Each end of a stator tooth needs a cap that keeps a needle-wound coil off the steel and inside its space, 288,000 a year. With the core's end face as datum, the tooth is 11 mm wide and its slots run from 40.4 to 52.8 mm from the motor's axis, film liners on both flanks stand out 2.4 mm, and the core has a 2 mm hole at radius 54.7 mm; the coil's three layers of 1.27 mm wire build up 3.9 mm, and at the rear a circuit board with 1.9 mm holes at the same radius lies on the caps. The rotor turns in a bore of radius 39 mm, the next tooth stands at 30 degrees, a 2.5 mm needle passes between, and the windings run hot.

PBT with 30 % glass, in a flame-retardant grade, insulates and stays stiff under hot wire, and at this number moulding is the clear choice.

A saddle 3.5 mm high covers the tooth's end between the liners. Its edges are rounded to 1 mm, so the wire does not bend over a sharp corner. It is hollow from below, which leaves its sides and top 1.2 mm thick like the cheeks, and 1.8 mm at the two ends, where it merges with them.

Two cheeks, 7.6 mm high, hold the turns. The coil tops out near 7.4 mm, so the board rests on the caps and not on wire. The inner cheek is 18 mm wide, which leaves 2.9 mm to its neighbour for the needle. Its inner face is at 39.2 mm, outside the rotor's bore.

A post behind the outer cheek carries a 1.9 mm peg for the core and a 1.6 mm peg for the board. One shape serves both ends.

The model, in build123d:

```python
"""Tooth insulator. The cap on the end of a tooth, between the liners of its two slots. Its post has a peg for the core below and one for the board above."""

import math
from build123d import *

TOOTH_W = 11
SHOE_BACK = 40.4
SLOT_FLOOR = 52.8
STACK_HOLE_D = 2
SADDLE_T, SADDLE_R, CHEEK_H, CHEEK_T, INNER_CHEEK_W, OUTER_CHEEK_W = 3.5, 1, 7.6, 1.2, 18, 21
PEG_R, PEG_D, PEG_H, PEG_BOSS_D = 54.7, 1.6, 2.4, 3


def outline(corners, plane=Plane.XY):
    """A sketch through corners (x, y) or (x, y, radius)."""
    with BuildSketch(plane) as sketch:
        with BuildLine():
            Polyline(*[c[:2] for c in corners], close=True)
        make_face()
        for radius in {c[2] for c in corners if len(c) > 2}:
            spots = [c[:2] for c in corners if c[2:] == (radius,)]
            fillet([v for v in sketch.vertices() if any(math.dist((v.X, v.Y), s) < 1e-4 for s in spots)], radius)
    return sketch.sketch


def discs(places, d):
    """Circles at places (x, y, z), to extrude."""
    with BuildSketch(Plane.XY.offset(places[0][2])) as sketch:
        with Locations(*[p[:2] for p in places]):
            Circle(d / 2)
    return sketch.sketch


def saddle_pocket():
    with BuildPart() as pocket:
        with BuildSketch():
            with Locations(((SHOE_BACK + SLOT_FLOOR) / 2, 0)):
                RectangleRounded(SLOT_FLOOR - SHOE_BACK - CHEEK_T, TOOTH_W - 2 * CHEEK_T, 1)
        extrude(amount=SADDLE_T - CHEEK_T, taper=2)
    return pocket.part


half = TOOTH_W / 2
with BuildPart() as insulator:
    saddle = outline([(-half, 0), (half, 0), (half, SADDLE_T, SADDLE_R), (-half, SADDLE_T, SADDLE_R)], Plane.YZ.offset(SHOE_BACK - CHEEK_T / 2))
    extrude(saddle, SLOT_FLOOR - SHOE_BACK + CHEEK_T, dir=(1, 0, 0))
    for x, wide in ((SHOE_BACK - CHEEK_T / 2, INNER_CHEEK_W), (SLOT_FLOOR + CHEEK_T / 2, OUTER_CHEEK_W)):
        with BuildSketch():
            with Locations((x, 0)):
                Rectangle(CHEEK_T, wide)
        extrude(amount=CHEEK_H, taper=0.75)
    add(saddle_pocket(), mode=Mode.SUBTRACT)
    extrude(discs([(PEG_R, 0, 0)], PEG_BOSS_D), CHEEK_H, taper=1)
    extrude(discs([(PEG_R, 0, CHEEK_H)], PEG_D), PEG_H, taper=2)
    extrude(discs([(PEG_R, 0, 0)], STACK_HOLE_D - 0.1), -PEG_H, taper=2)

result = insulator.part
```
